- Bearing block for the crank shaft of a hand-turned microtome. Datum: the shaft's axis and the plane where the crank's hub ends.
- Shaft: 15 mm, in two 15 x 32 x 9 mm ball bearings. Its collar sits 30 mm outward of the plane.
- The crank sweeps a 40 mm radius, 1 mm inside the plane.
- An M8 x 1 inductive sensor, 45 mm long, looks at the crank from 26.5 mm above the axis, its tip in the plane.
- Aluminium base 45.5 mm below the axis, with 6.6 mm holes 25 mm in front of it and 41 mm behind.
- Front plate 50.65 mm ahead of the axis, with 4.5 mm holes 24.5 mm above and 30.5 mm below. All four holes lie 15 mm outward of the plane.
- Free height: 77 mm above the axis.
- Load: 50 N across the crank pin, 17.5 mm inside the plane.
- -30 °C; 400 a year.

The crank hangs outside its bearings, so these should stand as far apart as the shaft allows. The block fills the 30 mm between hub and collar, with a 9 mm deep seat in each face. That puts the bearing centres 21 mm apart, and the inner one carries 50 x 43 / 21 = 102 N, little for its size. A 27 mm bore between the seats leaves a 2.5 mm shoulder behind each outer ring.

The block is milled from 6061, so it shrinks like the aluminium base. The seats are 31.98 mm for a light press fit. Aluminium shrinks more than steel, so 50 K of cooling adds about 11 x 10⁻⁶ x 32 x 50 = 0.018 mm of grip. Free running in the cold is to be tested.

The sensor's hole is threaded over its outer 16 mm and opened to 9 mm for the rest. It leaves 6 mm of metal to the bearing seat. M6 threads below and M4 threads in front meet the neighbours' holes.

The part in FreeCAD (millimetres):

```python
"""Cheek. Carries the crank shaft's bearings, and the sensor that sees the crank at the top of the stroke.

The shaft's axis runs along X through y = 57, z = -69.5, and the crank's hub ends in the plane x = 49.
X points outward, Y to the rear and Z up from the base.
"""

import FreeCAD as App
import Part
from FreeCAD import Vector

PITCH = {2: 0.4, 3: 0.5, 4: 0.7, 5: 0.8, 6: 1, 8: 1.25, 10: 1.5}
RING_FIT = 0.02
X, Y, Z = Vector(1, 0, 0), Vector(0, 1, 0), Vector(0, 0, 1)
BASE_Z = -115
PLATE_T = 6.35
PLATE_SCREWS = [(64, -45), (64, -100), (-49, -100)]
CHEEK_X = 49
CHEEK_T = 30
CHEEK_END = 114
CHEEK_TOP = -28
CHEEK_SCREWS = [(64, 32), (64, 98)]
CRANK_Y = 57
CRANK_Z = -69.5
SENSOR_Z = -43


def seats(way, at, points):
    """Places on the plane at that distance along an axis, each facing that way."""
    axis = [abs(c) for c in way].index(1)
    return [(Vector(*p[:axis], at, *p[axis:]), way) for p in points]


def holes(d, depth, places):
    return [Part.makeCylinder(d / 2, depth, point, -way) for point, way in places]


def tapped(m, depth, places):
    return holes(m, depth, places) + holes(m - PITCH[m], depth + 3 * PITCH[m], places)


def block(x, y, z):
    return Part.makeBox(x[1] - x[0], y[1] - y[0], z[1] - z[0], Vector(x[0], y[0], z[0]))


crank = [(CRANK_Y, CRANK_Z)]
cheek = block((CHEEK_X, CHEEK_X + CHEEK_T), (PLATE_T, CHEEK_END), (BASE_Z, CHEEK_TOP))
cuts = holes(32 - RING_FIT, 9, seats(-X, CHEEK_X, crank) + seats(X, CHEEK_X + CHEEK_T, crank))
cuts += holes(27, CHEEK_T, seats(-X, CHEEK_X, crank))
for d, depth in ((9, 14), (8, CHEEK_T)):
    cuts += holes(d, depth, seats(-X, CHEEK_X, [(CRANK_Y, SENSOR_Z)]))
cuts += tapped(6, 14, seats(-Z, BASE_Z, CHEEK_SCREWS))
cuts += tapped(4, 10, seats(-Y, PLATE_T, PLATE_SCREWS[:2]))

result = cheek.cut(cuts).removeSplitter()
Part.show(result)
```
